- Base of a belt reducer on a CNC router: it joins pinion bearings and motor, and slides to set the pinion against its rack.
- Datum: pinion axis, y toward the motor, z up from the mounting face.
- Mounting wall: M8 threads at (±53, -31) and (±53, 45); their screws have 16 mm washers, which bear on both sides of a slot. Mesh setting: 3 mm each way along y.
- Bearing housing below: four M5 threads on a 27 mm radius, at 45° to the axes. Its upper bearing, 32 mm outside, stands 3 mm above z = 0; only its outer ring may be touched, outside 27 mm diameter.
- Pulley above: 95 mm across, lower face at z = 14.
- Motor posts: 14 mm across, with M6 screws, at (±55, 79.8) and (±55, 135.8).
- An M6 jack screw pushes and pulls along y, at x = 0, z = 6, from a block whose near face is at y = 167.
- Peaks: 1.6 kN at the pinion, 534 N belt pull.
- 600 a year.

Bearings and motor sit on one plate, so setting the mesh leaves the belt's tension alone. Four slots, 9 mm wide with 6 mm of travel, let it slide. Four M8 screws at 15 kN and a friction of 0.15 then hold 9 kN, well above the 1.6 kN.

The pulley leaves 14 mm of height. I use 12 mm, which gives the M6 screws of the motor posts good thread in aluminium and leaves the pulley 2 mm. The pulley turns just above the housing's M5 screws, so their heads are sunk 7 mm.

A register of 32 mm, 3 mm deep, fits over the proud bearing and centres the plate with no dowels. The bore above it is 27 mm, so its lip bears on the outer ring only.

The plate is 130 x 205 mm and ends 10 mm short of the jack's block, with an M6 thread in that edge. It is milled from 6061 flat bar: holes and slots from above, the register from below, the jack's thread from the end.

The model, in build123d:

```python
"""Reducer plate. The upper bearing stands proud of its housing and centres it in this plate."""

from math import cos, radians, sin
from build123d import *

REAR = (0, 1, 0)


def grid(xs, ys):
    return [(x, y) for x in xs for y in ys]


def pair(half, middle=0):
    return (middle - half, middle + half)


def polar(r, angle):
    return (r * cos(radians(angle)), r * sin(radians(angle)))


PITCH = {4: 0.7, 5: 0.8, 6: 1, 8: 1.25, 10: 1.5, 20: 2.5}
CLEAR = {4: 4.5, 5: 5.5, 6: 6.6, 8: 9, 10: 11}
COUNTERBORE, SUNK = {5: 10, 6: 11, 8: 15}, 9
LEAD_IN = 0.5
BEARING_D = 32
BEARING_W = 9
BEARING_LIP = 27
BEARING_ZS, MOUNT_Z, REDUCER_T = (28, 64), 70, 12
REDUCER_W, REDUCER_YS, CENTRES, ADJUST = 130, (-48, 157), 107.8, 6
HOUSING_SCREWS, HOUSING_SUNK = [polar(27, a) for a in range(45, 360, 90)], 7
REDUCER_SCREWS, POST_SPOTS = grid(pair(53), (-31, 45)), grid(pair(55), pair(28))
STANDS, HANGS, CUT = (Align.CENTER, Align.CENTER, Align.MIN), (Align.CENTER, Align.CENTER, Align.MAX), Mode.SUBTRACT


def facing(way, points):
    """Places on a face that looks that way."""
    return [Plane(point, z_dir=way).location for point in points]


def top(spots, z):
    return [Pos(x, y, z) for x, y in spots]


def shifted(spots, *offsets):
    return [(x + dx, y + dy) for dx, dy in offsets for x, y in spots]


def block(xs, ys, zs, mode=Mode.ADD):
    with Locations((xs[0], ys[0], zs[0])):
        Box(xs[1] - xs[0], ys[1] - ys[0], zs[1] - zs[0], align=Align.MIN, mode=mode)


def disc(d, z0, z1, mode=Mode.ADD, plane=Plane.XY):
    with Locations(plane.offset(z0)):
        Cylinder(d / 2, z1 - z0, align=STANDS, mode=mode)


def holes(places, d, depth):
    with Locations(*places):
        Cylinder(d / 2, depth, align=HANGS, mode=CUT)


def drilled(places, d, depth):
    """Blind holes that end in the drill's point."""
    holes(places, d, depth)
    with Locations(*[place * Pos(0, 0, -depth) for place in places]):
        Cone(0, d / 2, 0.3 * d, align=HANGS, mode=CUT)


def tapped(places, m, depth, fine=None):
    """Blind threads; the core hole runs three pitches deeper."""
    pitch = fine or PITCH[m]
    holes(places, m, depth)
    drilled(places, round(m - pitch, 1), depth + 3 * pitch)


def counterbored(places, m, through, sunk=SUNK):
    holes(places, CLEAR[m], through)
    holes(places, COUNTERBORE[m], sunk)


def seat(place, d, depth):
    """A fitting bore with its lead-in."""
    holes([place], d, depth)
    with Locations(place):
        Cone(d / 2, d / 2 + LEAD_IN, LEAD_IN, align=HANGS, mode=CUT)


def slots(spots, m, t):
    with BuildSketch() as outline:
        with Locations(*spots):
            SlotCenterToCenter(ADJUST, CLEAR[m], rotation=90)
    extrude(outline.sketch, t, mode=CUT)


with BuildPart() as p:
    block(pair(REDUCER_W / 2), REDUCER_YS, (0, REDUCER_T))
    disc(BEARING_LIP, 0, REDUCER_T, CUT)
    seat(Rot(180, 0, 0), BEARING_D, BEARING_ZS[1] + BEARING_W - MOUNT_Z)
    counterbored(top(HOUSING_SCREWS, REDUCER_T), 5, REDUCER_T, HOUSING_SUNK)
    slots(REDUCER_SCREWS, 8, REDUCER_T)
    holes(top(shifted(POST_SPOTS, (0, CENTRES)), REDUCER_T), 6, REDUCER_T)
    tapped(facing(REAR, [(0, REDUCER_YS[1], REDUCER_T / 2)]), 6, 20)

result = p.part
```
